Hung inside an air chamber 136 mm across, this body holds a damper's air valves; its datum is the centre of its top face, which meets a plate with an inlet at x = -24 mm, a 6 mm outlet at x = 24 mm, M5 threads at x = -30 and 24, y = ±22 mm, and a central well 16 mm wide for a moving stem's head. At the inlet an 8 mm check ball, centred 4.1 mm above the face, must stop after about 1.4 mm with air still passing, on a spring 5.2 mm wide. Two guides screw in from below at x = ±24 mm (M16 x 1, shoulders at 25 mm, ends at 17 mm; a 17 x 1.5 O-ring seals the inlet's guide under its shoulder), the exhaust's 4 x 2 O-ring seats 5 mm down, and a flanged 12 mm bush sits centrally. A 108 mm plate rising with 5.5 kN must stop at 53 mm; air 7 bar, 400 a year.

Everything must line up on one body, so the case is milled from a single block of 6061-T6, 80 mm square. The body is 25 mm thick. Two walls, each 10 mm thick, run on down to 53 mm and stop the plate: 5.5 kN on about 1570 mm² is 3.5 MPa, passed straight up without loading the screws.

Each valve has a 15 mm chamber, bored from below to leave a 5 mm roof. Under the inlet the roof has a 6 mm pocket for the check spring. The pocket's mouth stops the ball, and a slot 10 x 3 mm lets air past it. Under the outlet the roof carries the exhaust seat, a 90 degree cone from 10 to 6.8 mm, and a 6 mm side hole feeds that chamber.

Grooves for 14 x 2 O-rings ring both airways. The central well is 15 mm deep and leaves 10 mm of wall for the bush; a shallow slot vents it. The uneven screw pattern lets the case fit one way only.

CAD program (FreeCAD, mm):

```python
"""Valve case."""

import FreeCAD as App
import Part
from FreeCAD import Vector

BOTTOM_T = 17
CORNER = 1
BARREL_H = 164
BARREL_SEAT = 2
CASE_SEAL = (14, 2)
GROOVE = {3: (4, 2.3), 2: (2.7, 1.5)}
BASE_H = 48
RECESS = 7
BELLOWS_H = 96
RIM_T = 5
STROKE = 10
CASE, CASE_T, STOP_WALL, VALVE_X, ROOF = 80, 25, 10, 24, 5
CHAMBER_D, CHAMBER_THREAD, THROAT, SEAT_D, GUIDE_GLAND = 15, 11, 6.8, 10, (20.5, 1.15)
CASE_SCREWS = [(x, y) for x in (-30, 24) for y in (-22, 22)]  # uneven, so that the case fits one way only
SCREW_HOLE = 5.5
WELL_D, WELL_DEPTH, VENT_W, VENT_DEPTH = 16, 15, 6, 2  # room for the stem's head, in case and top plate
INTAKE_D, INTAKE_Z = 6, -9.5  # lets the air straight into the exhaust chamber
BALL_POCKET = (6, 4)
BYPASS = (10, 3)
GUIDE_D = 16
DISC_T = 8
BUSH_D = 12
FLOOR = BASE_H - RECESS
Z_RIM = BOTTOM_T + FLOOR
Z_BARREL = Z_RIM + RIM_T
Z_TOP = Z_BARREL + BARREL_H - BARREL_SEAT
Z_DISC = Z_RIM + BELLOWS_H
CASE_H = Z_TOP - Z_DISC - DISC_T - STROKE
VALVES = [(-VALVE_X, 0), (VALVE_X, 0)]  # supply, exhaust
DOWN = Vector(0, 0, -1)
UP = Vector(0, 0, 1)


def bore(d, depth, place, direction=DOWN):
    return Part.makeCylinder(d / 2, depth, place, direction)


def countersink(mouth, d, place, direction=DOWN):
    return Part.makeCone(mouth / 2, d / 2, (mouth - d) / 2, place, direction)


def groove_sizes(seal):
    """Inside diameter, outside diameter and depth of an O-ring's face groove."""
    width, depth = GROOVE[seal[1]]
    return sum(seal) - width, sum(seal) + width, depth


def ring(d, hole, length):
    return Part.makeCylinder(d / 2, length).cut(Part.makeCylinder(hole / 2, length))


def slot(length, width, depth, place):
    """A slot along x, cut down from its place."""
    r = width / 2
    x = length / 2 - r
    outline = Part.Wire([
        Part.LineSegment(Vector(-x, -r, 0), Vector(x, -r, 0)).toShape(),
        Part.Arc(Vector(x, -r, 0), Vector(x + r, 0, 0), Vector(x, r, 0)).toShape(),
        Part.LineSegment(Vector(x, r, 0), Vector(-x, r, 0)).toShape(),
        Part.Arc(Vector(-x, r, 0), Vector(-x - r, 0, 0), Vector(-x, -r, 0)).toShape(),
    ])
    return Part.Face(outline).extrude(DOWN * depth).translated(place)


case = Part.makeBox(CASE, CASE, CASE_H, Vector(-CASE / 2, -CASE / 2, -CASE_H))
case = case.makeChamfer(CORNER, [e for e in case.Edges if e.BoundBox.ZLength > CASE_H / 2])

# leaves the two stop walls
gap = CASE - 2 * STOP_WALL
case = case.cut(Part.makeBox(CASE, gap, CASE_H, Vector(-CASE / 2, -gap / 2, -CASE_T - CASE_H)))

case = case.cut(Part.makeBox(VENT_W, CASE, VENT_DEPTH, Vector(-VENT_W / 2, -CASE / 2, -VENT_DEPTH)))
case = case.cut(bore(WELL_D, WELL_DEPTH, Vector(0, 0, 0)))
case = case.cut(bore(BUSH_D, CASE_H, Vector(0, 0, 0)))
for x, y in CASE_SCREWS:
    case = case.cut(bore(SCREW_HOLE, CASE_H, Vector(x, y, 0)))

inner, outer, depth = groove_sizes(CASE_SEAL)
groove = ring(outer, inner, depth)
for x, y in VALVES:
    case = case.cut(groove.translated(Vector(x, y, -depth)))

supply, exhaust = [Vector(x, y, 0) for x, y in VALVES]
case = case.cut(bore(*BALL_POCKET, supply))  # holds the check spring; its mouth stops the ball
case = case.cut(slot(*BYPASS, ROOF, supply))  # the air passes the stopped ball here
case = case.cut(bore(THROAT, CASE_H, exhaust))
case = case.cut(bore(INTAKE_D, CASE / 2 - VALVE_X, Vector(CASE / 2, 0, INTAKE_Z), Vector(-1, 0, 0)))

for x, y in VALVES:
    case = case.cut(bore(CHAMBER_D, CASE_T - ROOF, Vector(x, y, -CASE_T), UP))
    case = case.cut(bore(GUIDE_D, CHAMBER_THREAD, Vector(x, y, -CASE_T), UP))  # M16 x 1
case = case.cut(bore(*GUIDE_GLAND, Vector(-VALVE_X, 0, -CASE_T), UP))
case = case.cut(countersink(SEAT_D, THROAT, Vector(VALVE_X, 0, -ROOF), UP))  # exhaust seat

result = case.removeSplitter()
Part.show(result)
```
